Two of these, 10 mm apart, make one landing leg of a camera aircraft. x is the distance from the pan axis, the upright axis on which legs and camera turn together, and y the height above the floor.

Requirements:
- Top: a 10 mm square bar between the pair, centred at y = 212, with M3 cross bolts at x = 155 and 180.
- Bottom: a 6 mm cross tube through both plates at (232, 5.5).
- Keep outside x = 150 below y = 150, where the camera mount swings.
- Standing load is 18 N a leg. The worst landing puts 165 N on one leg, shared by its two plates.
- It should give and spring back rather than break.
- Little weight and little wind area, since it hangs below the rotors.
- 180 a year.

A leg that bends and comes back wants a strong, springy sheet: G10, 3 mm, routed.

The foot stands 52 mm outside the nearer bolt, so 165 N puts 165 x 77 / 25 = 508 N on that bolt, half of it on each plate. Over 3 x 3 mm of hole that is 28 MPa, which the laminate bears.

The plate is about 44 mm wide at the bolts and tapers to 24 mm at the foot, leaning outward to stay clear of the camera. Ten triangular windows with 1.5 mm corners turn it into a lattice, for less weight and less area to a side wind. Four 2.7 mm holes lie along it.

Thin plates are weak sideways. I estimate that a pair of 2 mm plates sways out at 80 N if the foot slides and 200 N if it grips, so the worst landing would fold it on a smooth floor. Hence the 3 mm: the load at which they sway grows with the cube of the thickness, so 80 N becomes 80 x 1.5³ = 270 N, above the 165 N. That costs about 8 g a plate, and cross bolts 2 mm longer: I ask the fasteners' designer for M3 x 22, to pass 16 mm of plates and bar and a 4 mm lock nut. In the program the leg's thickness is LEG_T, since PLATE sets the height of the bolt holes.

The model, in OpenSCAD:

```openscad
// Leg plate. x from the pan axis, y from the floor.

$fn = 96;

PLATE = 2;  // the carrier's, under the bar
LEG_T = 3;  // at 2 a pair sways out sideways in the worst landing
M3_CLEAR = 3.2;
M25_CLEAR = 2.7;
CARRIER_Z = 205;
BAR = 10;
BAR_Z = CARRIER_Z + PLATE + BAR / 2;
LEG_BOLTS = [155, 180];
FOOT_R = 232;
FOOT_Z = 5.5;
FOOT_D = 6;
LEG_OUTLINE = [[146, 219, 4], [143, 205, 10], [220, 0, 11], [244, 0, 11], [189, 203, 20], [188.5, 219, 6]];
LEG_WINDOWS = [
    [[153, 202], [192, 171], [183, 205]],
    [[151, 196], [163, 163], [189, 168]],
    [[166, 160], [203, 135], [194, 165]],
    [[165, 157], [176, 129], [198, 133]],
    [[182, 125], [212, 96], [204, 128]],
    [[180, 120], [191, 91], [208, 94]],
    [[198, 86], [222, 58], [213, 89]],
    [[197, 81], [207, 53], [219, 55]],
    [[211, 49], [231, 24], [224, 51]],
    [[215, 35], [224, 11], [234, 13]],
];
LEG_HOLES = [[193.5, 168], [212.5, 92], [195, 87], [234, 19]];
eps = 0.01;

function xy(c) = [c[0], c[1]];
function unit(v) = v / norm(v);

// The arc that rounds corner p, on the way from one neighbour to the next.
function corner_arc(before, p, after, r) =
    let (
        a = unit(before - p),
        b = unit(after - p),
        half = acos(a * b) / 2,
        centre = p + unit(a + b) * r / sin(half),
        from = p + a * r / tan(half) - centre,
        start = atan2(from[1], from[0]),
        sweep = (180 - 2 * half) * sign(cross(b, a)),
        steps = ceil(abs(sweep) * $fn / 360)
    )
    [for (k = [0 : steps]) centre + r * [cos(start + sweep * k / steps), sin(start + sweep * k / steps)]];

// A polygon with round corners: [x, y], or [x, y, its own radius].
module rounded(corners, r = 0) {
    n = len(corners);
    polygon([
        for (i = [0 : n - 1])
            each corner_arc(
                xy(corners[(i + n - 1) % n]),
                xy(corners[i]),
                xy(corners[(i + 1) % n]),
                len(corners[i]) > 2 ? corners[i][2] : r
            )
    ]);
}

difference() {
    linear_extrude(LEG_T)
        rounded(LEG_OUTLINE);

    translate([0, 0, -eps])
        linear_extrude(LEG_T + 2 * eps) {
            for (window = LEG_WINDOWS)
                rounded(window, 1.5);
            for (r = LEG_BOLTS)
                translate([r, BAR_Z])
                    circle(d = M3_CLEAR);
            for (hole = LEG_HOLES)
                translate(hole)
                    circle(d = M25_CLEAR);
            translate([FOOT_R, FOOT_Z])
                circle(FOOT_D / 2 + 0.05);
        }
}
```
